A compass hangs from its ring by this fitting on the side of the case. Distances are outward from the case's outer wall, which is 0.6 mm thick, curved to 38 mm radius and pierced with a 2.6 mm hole 6 mm above the underside of an 11 mm high case. Inside the wall there is room for something 4.4 mm across and 1 mm deep. The ring is 1.6 mm wire. Its two straight ends point at each other across the fitting, 4 mm out from the wall, with their tips 1.1 mm either side of the centre line, and they must swing freely. The pull is 30 N, straight out. It should suit an aged brass instrument and must not affect the needle. Annual quantity is 20,000.

The fitting has to be riveted from inside a thin wall, so I turn it from C260 brass, which upsets easily, is non-magnetic and takes the aged finish. A 2.5 mm tail passes through the wall and is riveted to a head 3.6 mm across and 0.6 mm thick. At 30 N the tail sees 30 / 4.9 = 6 MPa.

Outside, a 7.2 mm collar stops against the wall while the tail is riveted. Beyond it come a small step, a flattened ball 6.8 mm across and a 7 mm flat head, 7.2 mm long in all.

The ball sits 4 mm out and is drilled from both sides, 2.0 mm in diameter and 2.4 mm deep. The 1.6 mm wire therefore has 0.4 mm of play and swings freely. The holes are blind: their floors stop 1.0 mm from the centre line, just clear of the wire's tips, and the drill points leave 0.8 mm of solid brass between them.

The model, in FreeCAD:

```python
"""Post."""

from math import radians, sqrt, tan

import FreeCAD as App
import Part
from FreeCAD import Vector

SEAT_T = 0.6
POST_L = 7.2
POST_COLLAR, POST_STEP, POST_HEAD = (7.2, 1.5), (6.2, 0.5), (7, 1.2)  # diameter, length
BALL_D, BALL_R, BALL_AT = 6.8, 2.5, 4  # a flattened ball
POST_FILLET, POST_EDGE, POST_MARK_D = 0.2, 0.2, 1
POST_HOLE_D, POST_HOLE_DEPTH, DRILL_POINT = 2, 2.4, 118  # two blind holes for the ring's ends
POST_TAIL_D, POST_RIVET = 2.5, (3.6, 0.6)


def post_section():
    """Half section of all that stands outside the case wall."""
    step_end, head_start = POST_COLLAR[1] + POST_STEP[1], POST_L - POST_HEAD[1]
    collar_r, step_r, head_r = POST_COLLAR[0] / 2, POST_STEP[0] / 2, POST_HEAD[0] / 2
    ball_x = BALL_D / 2 - BALL_R  # centre of the ball's arc

    def fillet_points(level, side):
        """Where the fillet meets the flat at this level, where it is deepest, and where it meets the ball."""
        dy = level + side * POST_FILLET - BALL_AT
        dx = sqrt((BALL_R + POST_FILLET) ** 2 - dy**2)
        k = BALL_R / (BALL_R + POST_FILLET)
        return (
            Vector(ball_x + dx, 0, level),
            Vector(ball_x + dx - POST_FILLET, 0, BALL_AT + dy),
            Vector(ball_x + k * dx, 0, BALL_AT + k * dy),
        )

    low_flat, low_deep, low_ball = fillet_points(step_end, 1)
    high_flat, high_deep, high_ball = fillet_points(head_start, -1)
    lower = Part.makePolygon([
        Vector(0, 0, 0),
        Vector(collar_r, 0, 0),
        Vector(collar_r, 0, POST_COLLAR[1]),
        Vector(step_r, 0, POST_COLLAR[1]),
        Vector(step_r, 0, step_end),
        low_flat,
    ])
    arcs = [
        Part.Arc(low_flat, low_deep, low_ball).toShape(),
        Part.Arc(low_ball, Vector(BALL_D / 2, 0, BALL_AT), high_ball).toShape(),
        Part.Arc(high_ball, high_deep, high_flat).toShape(),
    ]
    upper = Part.makePolygon([
        high_flat,
        Vector(head_r, 0, head_start),
        Vector(head_r, 0, POST_L - POST_EDGE),
        Vector(head_r - POST_EDGE, 0, POST_L),
        Vector(0, 0, POST_L),
        Vector(0, 0, 0),
    ])
    return Part.Face(Part.Wire(lower.Edges + arcs + upper.Edges))


post = post_section().revolve(Vector(0, 0, 0), Vector(0, 0, 1), 360)

mark = Part.makeCone(
    0, POST_MARK_D / 2, POST_MARK_D / 2, Vector(0, 0, POST_L - POST_MARK_D / 2)
)
post = post.cut(mark)

r, floor = POST_HOLE_D / 2, BALL_D / 2 - POST_HOLE_DEPTH
tip = Vector(floor - r / tan(radians(DRILL_POINT / 2)), 0, BALL_AT)
drill = Part.Face(Part.makePolygon([
    tip,
    Vector(BALL_D, 0, BALL_AT),
    Vector(BALL_D, 0, BALL_AT + r),
    Vector(floor, 0, BALL_AT + r),
    tip,
])).revolve(Vector(0, 0, BALL_AT), Vector(1, 0, 0), 360)
post = post.cut(drill).cut(drill.mirror(Vector(0, 0, 0), Vector(1, 0, 0)))

tail = Part.makeCylinder(POST_TAIL_D / 2, SEAT_T, Vector(0, 0, -SEAT_T))
rivet = Part.makeCylinder(
    POST_RIVET[0] / 2, POST_RIVET[1], Vector(0, 0, -SEAT_T - POST_RIVET[1])
)
rivet_end = min(rivet.Faces, key=lambda face: face.CenterOfMass.z)
rivet = rivet.makeFillet(POST_RIVET[1] / 2, rivet_end.Edges)

result = post.fuse(tail).fuse(rivet)
Part.show(result)
```
